- Keeps a flanged guide bush in the lower end of a sleeve on a screwdriving tool.
- Datum: the sleeve's end face; heights are measured up from it.
- Sleeve: M22 × 1 external thread up to 6.5 mm, then a relief, then a 25 mm shoulder at 8.5 mm.
- Bush: its flange, 19 mm across and 1.5 mm thick, lies against the end face.
- An 11 mm pipe slides through the bush and must not touch this part.
- A spring of 20 N drives the pipe's collar down onto the bush at every screw, and so pushes the bush out.
- The tool is taken apart for service with ordinary spanners. Vibration must not loosen the joint.
- 300 a year.

What matters is that the nut grips the bush's flange and nothing else. Its 3 mm floor bears on the flange, and its rim ends 0.3 mm short of the sleeve's shoulder, so the thread's pull all goes into the bush. A 12 mm hole in the floor clears the pipe by 0.5 mm.

Twenty newtons is little for an M22 thread, so handling sets the other sizes. The outside is 29 mm, which leaves a 3.5 mm wall. Two flats, 27 mm across, run up the lower 7 mm for a spanner. Above them, an M3 set screw goes in from the side and bears on the sleeve's thread, so vibration cannot turn the nut. Bare steel would crush the thread's crests, and the nut would bind when it is unscrewed for service, so a brass pad, 2.4 mm across and 1 mm thick, goes in ahead of a screw 3 mm long.

It is a turned part in 11SMnPb30, which cuts fast and cleanly. A 2 mm relief behind the thread gives the threading tool its run-out. The flats are milled, the set screw's hole is tapped, and the nut is tumbled and blackened.

The model, in FreeCAD:

```python
"""Sleeve nut. z = 0 is its underside, 4.5 mm below the sleeve's end face."""

import FreeCAD as App
import Part
from FreeCAD import Vector


def pair(a):
    return (-a, a)


SLEEVE_END = (22, 8.5)
SLEEVE_NUT_D, SLEEVE_NUT_H, SLEEVE_NUT_FLOOR, SLEEVE_NUT_FLATS, SLEEVE_NUT_GRIP, SLEEVE_NUT_SCREW = 29, 13, 3, 27, 7, 9.5
PIPE_D = 11
UP = Vector(0, 0, 1)
BEHIND = Vector(0, 1, 0)


def block(x, y, z):
    """A box between two values on each axis."""
    return Part.makeBox(abs(x[1] - x[0]), abs(y[1] - y[0]), abs(z[1] - z[0]), Vector(min(x), min(y), min(z)))


def turned(points):
    """Revolves an outline of (diameter, z) about Z."""
    corners = [Vector(d / 2, 0, z) for d, z in points]
    return Part.Face(Part.makePolygon(corners + corners[:1])).revolve(Vector(0, 0, 0), UP, 360)


nut = turned([(PIPE_D + 1, 0), (SLEEVE_NUT_D - 2, 0), (SLEEVE_NUT_D, 1), (SLEEVE_NUT_D, SLEEVE_NUT_H - 0.3), (SLEEVE_END[0], SLEEVE_NUT_H - 0.3),
              (SLEEVE_END[0], SLEEVE_NUT_FLOOR + 2), (SLEEVE_END[0] + 0.6, SLEEVE_NUT_FLOOR + 2), (SLEEVE_END[0] + 0.6, SLEEVE_NUT_FLOOR), (PIPE_D + 1, SLEEVE_NUT_FLOOR)])
for way in pair(1):
    nut = nut.cut(block(pair(SLEEVE_NUT_D), (way * SLEEVE_NUT_FLATS / 2, way * SLEEVE_NUT_D), (0, SLEEVE_NUT_GRIP)))
nut = nut.cut(Part.makeCylinder(3 / 2, SLEEVE_NUT_D / 2, Vector(0, -SLEEVE_NUT_D / 2, SLEEVE_NUT_SCREW), BEHIND))

result = nut
Part.show(result)
```
